The lifting head of a sheet gantry has a long beam at its front and its rear; forks slide on rails under both. Datum is the middle of the beam's underside. Two cross tubes, 100 wide and 200 high, butt on its inner face at x = ±150 and carry it. Rail seats 40 mm wide are welded underneath from 480 to 1,640 on each side. A 25 mm drive shaft crosses the beam at x = ±1,560, 60 mm up. Its bearing sits on a welded pad outside, and the tips of the bearing's two M14 bolts, 99 mm apart, come through the pad. On the front beam, switches go on the inner face at x = ±558 and ±1,378, 47 mm up, each with two M4 screws 20 mm apart. End covers need 8 mm plates with outer faces at ±1,657. Up to 2.5 kN hangs under each half, centred 750 mm out. 80 a year.

The cross tubes are 100 × 200 mm, so the beam takes the same section with a 4 mm wall. Top and bottom then run flush, and the rail seats get a flat underside. Each half bends it with 2.5 kN × 0.6 m = 1.5 kN·m at the cross tube. With 120,000 mm³ that is 12.5 MPa, and the beam sags about 0.1 mm at the load, so the rails stay straight.

It is S235 tube, sawn to 3,298 mm. That carries the rail seats to their ends and leaves 8 mm at each end for the cover plates.

All holes are drilled in the flat sides. A 45 mm hole through both walls gives the shaft 10 mm all round. Beside it, 17.5 mm holes in the outer wall let the M14 tips pass. The switch holes are tapped M4 in the inner wall, since the switches weigh little. The rear beam has these holes too, so one part serves both places. Painting follows welding.

CAD program (CadQuery, mm):

```python
"""Head beam. +y is its inner side."""

import cadquery as cq

SIDES = (-1, 1)
SHAFT_HOLE = 20
SENSOR, SENSOR_SCREWS, SENSOR_GAP = (34, 10, 64, 14), 20, 5  # width, length behind and before the screws, thickness
HEAD_Z = 1390
HEAD_H = 200
HEAD_W = 100
HEAD_WALL = 4
HEAD_L = 3298
FORK_STROKE = 800
SEAT_T = 12
RUNNER_H = 45
RUNNER_PAD = (240, 60, 5)
SADDLE_TOP = HEAD_Z - SEAT_T - RUNNER_H - RUNNER_PAD[2]
DOG, DOG_X, FORK_SWITCH_LEAD = (40, 25, 40), 568, 10  # a block on the saddle meets the buffers, and trips the switches this much before each end
DOG_ENDS = (DOG_X - DOG[0] / 2, DOG_X + DOG[0] / 2 + FORK_STROKE)
FORK_SENSOR_X = [round(x - side * FORK_SWITCH_LEAD) for side, x in zip(SIDES, DOG_ENDS)]
FORK_SENSOR_Z = SADDLE_TOP + DOG[2] + SENSOR_GAP + SENSOR[2]
FORK_SHAFT_X = 1560
FORK_SHAFT_Z = 1450
FORK_SHAFT_D = 25
UCFL205 = (25, 130, 68, 99, 14, 27, 35.8, 33.7, 6)
UNIT_BOLT_WAY = 17.5  # lets a bolt's tip pass the wall behind a tapped pad


def tube_x(length, w, h, wall):
    """A tube along x that lies on z = 0."""
    outer = cq.Workplane("XY").box(length, w, h).edges("|X").fillet(2 * wall)
    inner = cq.Workplane("XY").box(length, w - 2 * wall, h - 2 * wall).edges("|X").fillet(wall)
    return outer.cut(inner).translate((0, 0, h / 2))


def pair(a, x=0, y=0):
    return [(x + i * a / 2, y) for i in SIDES]


shafts = [(side * FORK_SHAFT_X, FORK_SHAFT_Z - HEAD_Z) for side in SIDES]
bolts = [spot for x, z in shafts for spot in pair(UCFL205[3], x, z)]
sensors = [spot for side in SIDES for x in FORK_SENSOR_X for spot in pair(SENSOR_SCREWS, side * x, FORK_SENSOR_Z - HEAD_Z)]

beam = (
    tube_x(HEAD_L, HEAD_W, HEAD_H, HEAD_WALL)
    .copyWorkplane(cq.Workplane("XZ", origin=(0, -HEAD_W / 2, 0)))
    .pushPoints(shafts)
    .circle((FORK_SHAFT_D + SHAFT_HOLE) / 2)
    .cutBlind(-HEAD_W)
    .pushPoints(bolts)
    .circle(UNIT_BOLT_WAY / 2)
    .cutBlind(-10)
    .copyWorkplane(cq.Workplane("XZ", origin=(0, HEAD_W / 2, 0)))
    .pushPoints(sensors)
    .circle(4 / 2)
    .cutBlind(10)
)

result = beam
```
